- Locks the hand lever of a vacuum release valve in its two end positions, outside the lifter's housing.
- Datum: the valve's axis and the lever's underside.
- The lever swings 45 degrees either way from straight out. A sprung 8 mm pin in it, 102 mm from the axis, reaches 6 mm below the underside. Pulled, it comes up level with the underside.
- The lever passes through a slot in the housing's wall. The wall's outer face is 48 mm from the axis, and the slot's lower edge is 1 mm below the datum.
- Two M6 bolts go through the wall, 60 mm either side of the middle and 20 mm below the datum.
- Hands push with up to 200 N, sideways or down. Mud and rain.
- One per lifter, 300 a year.

The pin needs a level plate just under the lever, and the wall offers two bolts below it. One laser-cut sheet with a single fold joins the two. I use 3 mm S235, zinc-plated against rain.

The plate's top lies 2 mm below the lever, so the lever swings free, and the pin goes right through the 3 mm with 1 mm to spare.

The two locking holes are slots, 10 mm along the swing and 14 mm along the lever. An 8 mm pin has 1 mm of play each way along the swing, so it drops in easily, and 3 mm the other way for errors in the wall's position.

The outer edge is an arc of 118 mm radius, which leaves 9 mm beyond the slots. The width is 174 mm, with 12 mm corners for the hands' sake.

A 200 N push down at the rim, 70 mm from the wall, bends the full width to about 54 MPa.

The part in OpenSCAD (millimetres):

```openscad
// Sector. Drawn about the valve's axis, from the plate's underside, 5 mm below the lever's; straight out is -Y. The lever's pin drops into its two holes.

$fn = 360;

BOTTOM = 270;  // the way the lever's wall faces
CLEAR_6 = 6.6;  // clearance hole
WALL_FLAT = 330;
VALVE_Y = -282;
VALVE_SWING = 90;
LEVER_L = 102;
SECTOR_Z = 57;
SECTOR_T = 3;
SECTOR_R = 118;
SECTOR_W = 174;
SECTOR_FOOT = 33;
SECTOR_SCREW_X = 60;
SECTOR_SCREW_Z = 42;
SECTOR_CORNER = 12;
DETENT_W = 10;
DETENT_L = 14;

eps = 0.01;
wall = -WALL_FLAT - VALVE_Y - SECTOR_T / 2;

function arc(at, r, from, to, steps = 30) =
    [for (i = [0 : steps]) let (a = from + (to - from) * i / steps) at + r * [cos(a), sin(a)]];

// Section of sheet t thick, folded with inside radius r: out along the plate, down the wall to its foot.
module folded(out, wall, foot, t, r) {
    bend = [wall - t / 2 - r, -r];
    polygon(concat(
        [[out, 0], [out, t]],
        arc(bend, r + t, 90, 0),
        [[wall + t / 2, foot], [wall - t / 2, foot]],
        arc(bend, r, 0, 90)
    ));
}

// Plan of the plate, its outer corners rounded; it runs on behind the wall.
module plan() {
    offset(r = SECTOR_CORNER) offset(delta = -SECTOR_CORNER)
        intersection() {
            circle(SECTOR_R);
            translate([-SECTOR_W / 2, -SECTOR_R - 1]) square([SECTOR_W, SECTOR_R + 1]);
        }
}

module slot(length, width) {
    hull()
        for (s = [-1, 1])
            translate([s * (length - width) / 2, 0]) circle(d = width);
}

difference() {
    intersection() {
        rotate([90, 0, 90])
            linear_extrude(SECTOR_W + 2, center = true)
                folded(-SECTOR_R - 1, wall, SECTOR_FOOT - SECTOR_Z, SECTOR_T, SECTOR_T);
        linear_extrude(2 * SECTOR_Z, center = true) plan();
    }

    // detents for the lever's pin
    for (s = [-1, 1])
        rotate([0, 0, BOTTOM + s * VALVE_SWING / 2])
            translate([LEVER_L, 0, -eps])
                linear_extrude(SECTOR_T + 2 * eps) slot(DETENT_L, DETENT_W);

    // screws into the wall
    for (s = [-1, 1])
        translate([s * SECTOR_SCREW_X, wall, SECTOR_SCREW_Z - SECTOR_Z])
            rotate([90, 0, 0])
                cylinder(d = CLEAR_6, h = SECTOR_T + 2, center = true);
}
```
